On top of the plastic stages of a well pump sits the part that centres the upper end of the shaft. It also passes the clamping force from the pump head to the stages, about 3.5 kN. Measure from the top rim of the uppermost stage, which is 65.2 mm inside, 68.2 mm outside and 1.2 mm high.

- Head: its flat end bears down at 22.7 mm. Inside that, a 65.6 mm nose reaches down to 12 mm, with a 3 mm O-ring at 15.6 mm in a groove of 61.4 mm diameter. The O-ring must seal even if the clamping force fades.
- Valve: hangs down to 10 mm, outside 35 mm diameter.
- Rubber bush: 22 mm outside, pushed in from below, with 14.7 mm between its collar and bead. The collar's upper face is at 4 mm.
- Tube: slid over everything, 71 mm clear.

All the water, 30 l/min, must pass upward through the part. 20,000 a year.

This is a spider: an outer wall for the force, a hub for the bush, and six spokes with water between them. Injection moulding makes it in one shot. Glass-filled polypropylene takes up almost no water, so the bores keep their size, and the glass slows creep under the clamp.

The wall stands on the stage's rim over about 253 mm², so 3.5 kN gives 14 MPa. A 1 mm skirt round that rim centres the part.

At the O-ring the bore is 66 mm, which squeezes the 3 mm cord by about 24%. The seal is radial, so it still works if the wall creeps and the end faces lose their pressure. The mouth widens over the last 1.5 mm to lead the ring in.

The hub is 14.5 mm long and tapers from 21.4 to 21.8 mm inside, so it grips the 22 mm bush. The spokes are 2 mm wide and end at 9 mm, 1 mm below the valve. Their corners have 1.5 mm radii.

The model, in CadQuery:

```python
"""Bearing carrier. A spider on the top diffuser; its wall passes the head's clamping force to the stages."""

import cadquery as cq

CORNER = 1  # inside radius of the mouldings above the stages
MOTOR_TOP = 398
BRACKET_H = 59
PITCH = 3.5
TUBE_L = 117 * PITCH
SPIGOT_L = 26
STAGES = 16
STAGE_H = 21
STAGE_R = 35.3
NEST_R = 34.1
NEST_H = 1
NEST_PLAY = 0.1
DRAFT = 0.75
BUSH_D = 22
CARRIER_BORE_R = 33
BOSS_Z = (4, 18.5)
RIBS = 6
RIB_H = 5
TUBE_Z = MOTOR_TOP + BRACKET_H
HEAD_Z = TUBE_Z + TUBE_L
STACK_Z = TUBE_Z + SPIGOT_L
CARRIER_Z = STACK_Z + STAGES * STAGE_H
SPIGOT_THREAD = SPIGOT_L - NEST_H - 0.2
CARRIER_H = HEAD_Z - SPIGOT_THREAD - CARRIER_Z


def section(points):
    """Half section through (radius, z) points."""
    return cq.Workplane("XZ").polyline(points).close()


r, bore, (low, high), rebate = BUSH_D / 2, CARRIER_BORE_R, BOSS_Z, NEST_R + NEST_PLAY
wall = section([(rebate, -NEST_H), (STAGE_R - 0.05, -NEST_H), (STAGE_R, low), (STAGE_R - 0.17, CARRIER_H),
                (bore + 0.6, CARRIER_H), (bore + 0.05, CARRIER_H - 1.5), (bore - 0.15, low), (bore - 0.1, 0),
                (rebate, 0)]).revolve(360, (0, 0, 0), (0, 1, 0))
boss = section([(r - 0.3, low), (r + 2.4, low), (r + 2.2, high), (r - 0.1, high)]).revolve(360, (0, 0, 0), (0, 1, 0))

# the windows widen upwards, which gives the spokes their draft
spoke_l = bore - r - 0.5
windows = (
    cq.Sketch()
    .circle(bore - 0.1)
    .circle(r + 2.35, mode="s")
    .parray(r + 1 + spoke_l / 2, 0, 360, RIBS)
    .rect(spoke_l, 2, mode="s")
    .reset()
    .vertices()
    .fillet(1.5 * CORNER)
    .reset()
)
base = cq.Workplane("XY", origin=(0, 0, low))
spokes = (
    base.circle(bore + 1).circle(r + 1).extrude(RIB_H)
    .cut(cq.Workplane("XY", origin=(0, 0, low)).placeSketch(windows).extrude(RIB_H, taper=-DRAFT))
)

result = wall.union(spokes).union(boss)
```
